This cap holds down the left wheel arm of a robot vacuum. The arm turns on an ABS sleeve, 32.0 to 32.3 mm across, lying in a half-round cradle that ends at axis height. Datum: that axis, and the sleeve's inboard end.

- Posts with pilots for 2.9 mm screws end at axis height: one 21.6 behind and 4 outboard, one 21.6 ahead and 6.5 outboard.
- The rear screw also clamps the wheel hood's ear, whose underside is 2.4 above the axis.
- A rib on the sleeve, from 5.3 outboard on and reaching R26, leans 30° forward at rest. At full drop it stands upright, and its rear face, 1.6 behind the axis, must be stopped there against about 30 N.
- A microswitch that senses the drop lies flat, 19 above the axis. Its two 2 mm holes are 8.35 behind it, 0.25 and 6.75 outboard.
- Keep within 11 outboard, where the rib's root rounds begin.

50,000 a year.

Since the ABS sleeve turns in this cap, I make it of acetal, which slides on ABS without grease. It is an arch with a 16.25 mm bore radius and a 2.4 mm wall, 11 mm wide, on a foot of the same thickness, so the hood's ear lies flat on it.

The outboard part of the arch is notched for the rib. The notch's rear end is the stop. The rib meets it over about 4 × 2.4 mm, so 30 N gives 3 MPa. Inboard of the notch the arch stays whole and ties both feet together.

A rib across the arch carries the switch at its height. One of its holes drops over a moulded peg and the other takes a small screw, so stop and switch are set by the same moulding and need no adjustment. The mould opens in two halves, and its core forms the arch.

CAD program (CadQuery, mm):

```python
"""Left pivot cap, mirrored from the right one. x to the right, y forward, z up; the origin is on the floor under the robot's middle.
The arm's axis lies at y 56.8, z 34, and the sleeve's inboard end at x -89; outboard is -x."""

import math
import cadquery as cq

DRAFT = 0.7
SLOPE = math.tan(math.radians(DRAFT))
WALL = 2.4  # arch and foot
CLEAR = 3.2
SWITCH_PEG, SWITCH_PILOT, SWITCH_BOSS = 1.85, 1.35, 4  # a peg in one hole, a tapping screw 1.7 in the other
LEVER_PRESSED = 6.65
WHEEL_D = 68
AXLE_Z = WHEEL_D / 2
WHEEL_STAGES = [(0.5, 13, 47), (0.6, 12, 50), (0.8, 12, 46)]  # module, teeth of pinion and wheel
ARM_L = sum(m * (a + b) / 2 for m, a, b in WHEEL_STAGES)
ARM_X, ARM_DROP = 120, 30  # the sleeve's outboard end, from which the rib's length counts; swing in degrees
CRADLE_R = 16.25
STOP_RIB = (26, 4, 25.7)  # radius, thickness, length
CAP_X = (87.5, 98.5)
CAP_SCREWS_AT = ((93, -21.6), (95.5, 21.6))
DROP_SWITCH = (92.5, ARM_L - 1.7 - LEVER_PRESSED, 53)
MICROSWITCH_PITCH = 6.5  # between the mounting holes


def polar(r, angle, about=(0, 0)):
    return about[0] + r * math.cos(math.radians(angle)), about[1] + r * math.sin(math.radians(angle))


PIVOT_CAP_SCREWS = [(x, ARM_L + y) for x, y in CAP_SCREWS_AT]


def make_right_pivot_cap():
    """Closes the cradle. The rear end of its notch stops the arm of a lifted robot; it carries the wheel-drop switch."""
    x, y, z = DROP_SWITCH
    pivot = (ARM_L, AXLE_Z)
    ahead = [polar(r, 90 - ARM_DROP, polar(2.3, -ARM_DROP, pivot)) for r in (10, 30)]
    post_z = AXLE_Z + 10
    screw_x, peg_x = x - MICROSWITCH_PITCH / 2, x + MICROSWITCH_PITCH / 2

    # arch and switch post, trimmed to the cap's width
    arch = cq.Workplane("YZ").workplane(offset=80).center(*pivot).circle(CRADLE_R + WALL).extrude(25)
    post = cq.Workplane("XY", origin=(x, y, post_z)).rect(20, 2.7).extrude(z - post_z, taper=DRAFT)
    envelope = (
        cq.Workplane("XY", origin=(sum(CAP_X) / 2, ARM_L, AXLE_Z))
        .rect(CAP_X[1] - CAP_X[0], 60)
        .extrude(z + 1 - AXLE_Z, taper=DRAFT)
    )
    cap = arch.union(post).intersect(envelope)

    # foot
    (x0, y0), (x1, y1) = PIVOT_CAP_SCREWS
    foot = (
        cq.Workplane("XY", origin=((x0 + x1) / 2, (y0 + y1) / 2, AXLE_Z))
        .slot2D(math.hypot(x1 - x0, y1 - y0) + 2 * 3.3, 2 * 3.3, math.degrees(math.atan2(y1 - y0, x1 - x0)))
        .extrude(WALL)
    )

    # switch boss and peg
    boss = cq.Solid.makeCone(
        SWITCH_BOSS / 2 + SLOPE * (z - post_z), SWITCH_BOSS / 2, z - post_z, cq.Vector(screw_x, y, post_z)
    )
    peg = cq.Workplane("XY", origin=(peg_x, y, z - 1)).circle(SWITCH_PEG / 2).extrude(4)
    cap = cap.union(foot).union(cq.Workplane(obj=boss)).union(peg)

    # pilot hole, cradle bore, notch and screw holes
    pilot = cq.Workplane("XY", origin=(screw_x, y, z - 6)).circle(SWITCH_PILOT / 2).extrude(7)
    bore = cq.Workplane("YZ").workplane(offset=80).center(*pivot).circle(CRADLE_R).extrude(25)
    notch_x = ARM_X - STOP_RIB[2] - 0.3
    notch = (
        cq.Workplane("YZ")
        .workplane(offset=notch_x)
        .polyline([(ARM_L - 1.6, AXLE_Z + 10), *ahead, (ARM_L - 1.6, AXLE_Z + 30)])
        .close()
        .extrude(105 - notch_x)
    )
    holes = (
        cq.Workplane("XY")
        .workplane(offset=AXLE_Z - 1)
        .pushPoints(PIVOT_CAP_SCREWS)
        .circle(CLEAR / 2)
        .extrude(5)
    )
    return cap.cut(pilot).cut(bore).cut(notch).cut(holes)


result = make_right_pivot_cap().mirror("YZ")
```
